This is the bell-shaped lower body of a reception robot: white, seamless, wipeable. Heights from the floor; y is sideways from the centre plane.

- Top: rests on a flat plate of radius 120 at 804 mm, with four M5 screws at radius 100, 85° and 155° to each side of the back, and two 5 mm dowels at the same radius, front and back. The upper body's foot plate, radius 85, stands on the same plate, through the skirt's top opening.
- Bottom: hangs free inside a ring of radius 284 at 203 mm. It is lowered over a deck of radius 250.
- Front: card and receipt chutes, 70 × 21, at y ±57, height 699. They belong to a slot panel, held from inside by two 2.2 mm tapping screws at y ±103, same height. Six 16 mm ultrasonic heads at y ±73, heights 633 and 611, and at y 0, heights 345 and 323.
- Back: a battery 200 wide comes out between 283 and 454 mm. Above it, a drawer 190 wide comes out between 661 and 752 mm. Both openings get covers: the battery's door, held by four M4 screws, and the drawer's rear panel, which has a cam lock and swings on a hinge held by two more.

An inner frame carries all loads; the skirt takes only knocks. We build 100 a year.

A one-piece bell over 600 mm tall, at 100 a year, points to rotational moulding: PA6, 4 mm wall, one mould and no seam to fill. It is moulded closed, then opened on the mill and drilled in a jig.

The waist end keeps a flat flange outside radius 88, which holds the four screws and clears the dowels. The hem is opened to radius 256, so it passes the deck with 6 mm to spare. Outside it grows to radius 280 and sits in the ring with 4 mm all round.

The front is flatter than the back, and an apron stands up to 5 mm proud of it, where the chutes and the upper sensors sit. The chute windows are 74 × 27.

Behind, the battery opening is 256 × 352 and the drawer's is 202 × 112. The 39 mm bridge between them keeps the back in shape. Heat-set inserts beside the openings hold the covers' screws.

The part in CadQuery (millimetres):

```python
"""Skirt."""

import math
import cadquery as cq

SIDES = (-1, 1)  # left, right
SHELL_WALL = 4
HEM_Z = 188
WAIST_Z = 808
SKIRT_ROWS = [(HEM_Z, -268, 268, 268, 0, 2, 2), (189, -273, 273, 273, 0, 2, 2), (193, -278, 278, 278, 0, 2, 2), (200, -280, 280, 280, 0, 2, 2),
              (270, -274, 277, 276, 0, 2, 2), (345, -261, 269, 268, 0, 2.05, 2), (420, -245, 257, 259, 0, 2.15, 2), (500, -223, 241, 246, 0, 2.3, 2),
              (580, -194, 219, 227, 0, 2.4, 2), (640, -173, 200, 209, 0, 2.45, 2), (700, -166, 181, 189, 0, 2.5, 2), (740, -160, 168, 175, 0, 2.45, 2),
              (780, -147, 157, 161, 0, 2.25, 2), (797, -140, 151, 154, 0, 2.15, 2), (804, -135, 146, 149, 0, 2.1, 2), (807, -130, 141, 144, 0, 2.1, 2),
              (WAIST_Z, -125, 136, 139, 0, 2.1, 2)]
APRON_ROWS = [(HEM_Z, 36, 0), (345, 40, 0), (500, 45, 2), (610, 51, 4), (700, 56, 5), (760, 54, 4), (WAIST_Z, 48, 2)]  # height, angle of its edge, rise
SLOT_Z = 699
CLEAR = {2.2: 2.6, 3: 3.4, 4: 4.5, 5: 5.5, 6: 6.6, 8: 9}
INSERT_HOLE = 5.6
WAIST_HOLE_R, HEM_HOLE_R, SHELL_SCREW_R, SHELL_SCREW_ANGLES = 88, 256, 100, (85, 155, 205, 275)
SONARS, SONAR_D = [(-73, 633), (73, 633), (-73, 611), (73, 611), (0, 345), (0, 323)], 16  # y, z
SLOT_Y = 57
SLOT_WINDOW = (74, 27)
SLOT_CORNER = 6
SLOT_SCREW_Y = 103
DOOR_X = 243
DOOR_Z = 490
DOOR_LEAN = 14
DOOR_Y = -42
DOOR_OPENING = (256, 352, 25)
DOOR_HOLES = (139, 150)
PANEL_Y = 229
PANEL_OPENING = (202, 112, 12)
HINGE_X = 120
HINGE_PIN = (6, 60)
LEAF_HOLES = (23, 18)
READER_FRONT = -139
SHELL_DOWELS = [(-SHELL_SCREW_R, 0), (SHELL_SCREW_R, 0)]
REACH = 500  # from any point in the skirt to well outside it


def sin(angle):
    return math.sin(math.radians(angle))


def cos(angle):
    return math.cos(math.radians(angle))


def facing(origin, lean, way=-1):
    """A panel that looks forward (way -1) or back (1) and leans by so many degrees: x to the right as one faces it, y up, z out."""
    return cq.Plane(origin, xDir=(0, way, 0), normal=(way * cos(lean), 0, sin(lean)))


REAR = facing((DOOR_X, 0, DOOR_Z), DOOR_LEAN, 1)


def corners(x, y, centre=(0, 0)):
    """The corners of a rectangle of these half sizes; two points if one of them is 0."""
    return sorted({(centre[0] + i * x, centre[1] + j * y) for i in SIDES for j in SIDES})


def polar(radius, angles):
    return [(radius * cos(a), radius * sin(a)) for a in angles]


def seats_on(body, points, outward):
    """A body's tangent planes where lines through these points leave it."""
    outward = cq.Vector(outward)
    side = cq.Workplane(obj=body).faces("not %PLANE").val()
    seats = []
    for point in points:
        p = cq.Vector(point)
        chord = cq.Edge.makeLine(p - outward * REACH, p + outward * REACH).intersect(body)
        spot = max((v.Center() for v in chord.Vertices()), key=lambda v: v.dot(outward))
        seats.append(cq.Plane(spot, normal=side.normalAt(spot)))
    return seats


def cover_seats(body, frame, half, centre):
    return seats_on(body, [frame.toWorldCoords(p) for p in corners(*half, centre)], frame.zDir)


def hinge_frame(body):
    """The rear panel's hinge, with y along its pin; z points out of the skirt."""
    spots = [(HINGE_X, PANEL_Y + k * HINGE_PIN[1] / 2) for k in (-1, 0, 1)]
    low, middle, high = seats_on(body, [REAR.toWorldCoords(p) for p in spots], REAR.zDir)
    return cq.Plane(middle.origin, xDir=(high.origin - low.origin).cross(middle.zDir), normal=middle.zDir)


def skirt_spots(body):
    """Seats on the skirt of the ultrasonic heads, and of the screws of slot panel, door and hinge."""
    return (seats_on(body, [(0, y, z) for y, z in SONARS], (-1, 0, 0)),
            seats_on(body, [(0, side * SLOT_SCREW_Y, SLOT_Z) for side in SIDES], (-1, 0, 0)),
            cover_seats(body, REAR, DOOR_HOLES, (0, DOOR_Y)),
            cover_seats(body, hinge_frame(body), (0, LEAF_HOLES[1]), (LEAF_HOLES[0], 0)))


def holes(points, d, depth, on):
    """Plain holes, so deep to both sides of the plane."""
    return cq.Workplane(on).workplane(offset=-depth).pushPoints(points).circle(d / 2).extrude(2 * depth)


SHELL_SCREWS = polar(SHELL_SCREW_R, SHELL_SCREW_ANGLES)


def eased(rows, count, crowd=0):
    """So many rows on curves that pass through the given ones and never overshoot them; crowd draws them toward the ends."""
    steps = [math.hypot(b[0] - a[0], max(abs(v - u) for u, v in zip(a[1:], b[1:]))) for a, b in zip(rows, rows[1:])]
    rates = [[(v - u) / h for u, v in zip(a, b)] for a, b, h in zip(rows, rows[1:], steps)]
    slopes = [rates[0], *([2 * p * q / (p + q) if p * q > 0 else 0 for p, q in zip(a, b)] for a, b in zip(rates, rates[1:])), rates[-1]]
    out = []
    for i in range(count):
        share = i / (count - 1)
        s, k = sum(steps) * (share - crowd * math.sin(2 * math.pi * share) / (2 * math.pi)), 0
        while k < len(steps) - 1 and s > steps[k]:
            s, k = s - steps[k], k + 1
        t, h = s / steps[k], steps[k]
        out.append([(1 + 2 * t) * (1 - t) ** 2 * a + t * (1 - t) ** 2 * h * p + t * t * (3 - 2 * t) * b + t * t * (t - 1) * h * q
                    for a, b, p, q in zip(rows[k], rows[k + 1], slopes[k], slopes[k + 1])])
    return out


def oval(row, angle, rise=0):
    """A point of a body's section, so many degrees round from its back."""
    z, front, back, half, widest, n_front, n_back = row
    c, s = cos(angle), sin(angle)
    depth, n = (back - widest, n_back) if c > 0 else (widest - front, n_front)
    r = (abs(c) ** n + abs(s) ** n) ** (-1 / n)
    return cq.Vector(widest + (depth + rise) * r * c, (half + rise) * r * s, z)


def inset(rings, wall):
    """The same sections, one wall thickness further in; the first and the last stay flat."""
    out = []
    for i, ring in enumerate(rings):
        below, above = rings[max(i - 1, 0)], rings[min(i + 1, len(rings) - 1)]
        along = [(ring[(k + 1) % len(ring)] - p).normalized() + (p - ring[k - 1]).normalized() for k, p in enumerate(ring)]
        moves = [way.cross(above[k] - below[k]).normalized() * -wall for k, way in enumerate(along)]
        if i in (0, len(rings) - 1):
            up = along[0].cross(along[len(ring) // 4]).normalized()
            mean = sum(move.dot(up) for move in moves) / len(moves)
            moves = [move + up * (mean - move.dot(up)) for move in moves]
        out.append([p + move for p, move in zip(ring, moves)])
    return out


def skin(rings, wall=0):
    """A smooth solid through the sections; with a wall, the room inside it."""
    middle, knots = rings[len(rings) // 2], [0]
    for a, b in zip(middle, middle[1:] + middle[:1]):
        knots.append(knots[-1] + (b - a).Length)
    sections = inset(rings, wall) if wall else rings
    return cq.Solid.makeLoft([cq.Wire.assembleEdges([cq.Edge.makeSpline(ring, periodic=True, parameters=knots)]) for ring in sections])


def skirt_rings():
    """A bell, flatter in front, where the apron stands out from it by a soft step."""
    rings, apron = [], eased(APRON_ROWS, 400)
    for row in eased(SKIRT_ROWS, 36, 0.86):
        _, edge, rise = min(apron, key=lambda r: abs(r[0] - row[0]))
        half = [((edge - 7) * k / 6, rise) for k in range(7)] + [(edge - 3, 0.92 * rise), (edge, rise / 2), (edge + 3, 0.08 * rise)]
        half += [(edge + 7 + (173 - edge) * k / 15, 0) for k in range(16)]
        ring = [oval(row, 180 - a, r) for a, r in half[:0:-1]] + [oval(row, 180 + a, r) for a, r in half[:-1]]
        rings.append(ring[7:] + ring[:7])  # starts beside the door
    return rings


def window(width, height, corner):
    return cq.Sketch().rect(width, height).vertices().fillet(corner)


SKIRT_HOLES = (SONAR_D, CLEAR[2.2], INSERT_HOLE, INSERT_HOLE)

rings = skirt_rings()
skirt_body = skin(rings)
waist, hem = cq.Plane.XY((0, 0, WAIST_Z)), cq.Plane.XY((0, 0, HEM_Z))
rear = cq.Workplane(REAR).workplane(offset=-70)

skirt = (
    cq.Workplane(obj=skirt_body)
    .cut(cq.Workplane(obj=skin(rings, SHELL_WALL)))
    .cut(holes([(0, 0)], 2 * WAIST_HOLE_R, 10, waist))
    .cut(holes([(0, 0)], 2 * HEM_HOLE_R, 10, hem))
    .cut(holes(SHELL_SCREWS + SHELL_DOWELS, CLEAR[5], 10, waist))
    .cut(rear.pushPoints([(0, DOOR_Y)]).placeSketch(window(*DOOR_OPENING)).extrude(140))
    .cut(rear.pushPoints([(0, PANEL_Y)]).placeSketch(window(*PANEL_OPENING)).extrude(140))
)
for x, y in corners(SLOT_Y, 0):
    slot = cq.Workplane(facing((READER_FRONT, 0, SLOT_Z), 0)).center(x, y)
    skirt = skirt.cut(slot.placeSketch(window(*SLOT_WINDOW, SLOT_CORNER)).extrude(50))
for seats, d in zip(skirt_spots(skirt_body), SKIRT_HOLES):
    for seat in seats:
        skirt = skirt.cut(holes([(0, 0)], d, 10, seat))

result = skirt
```
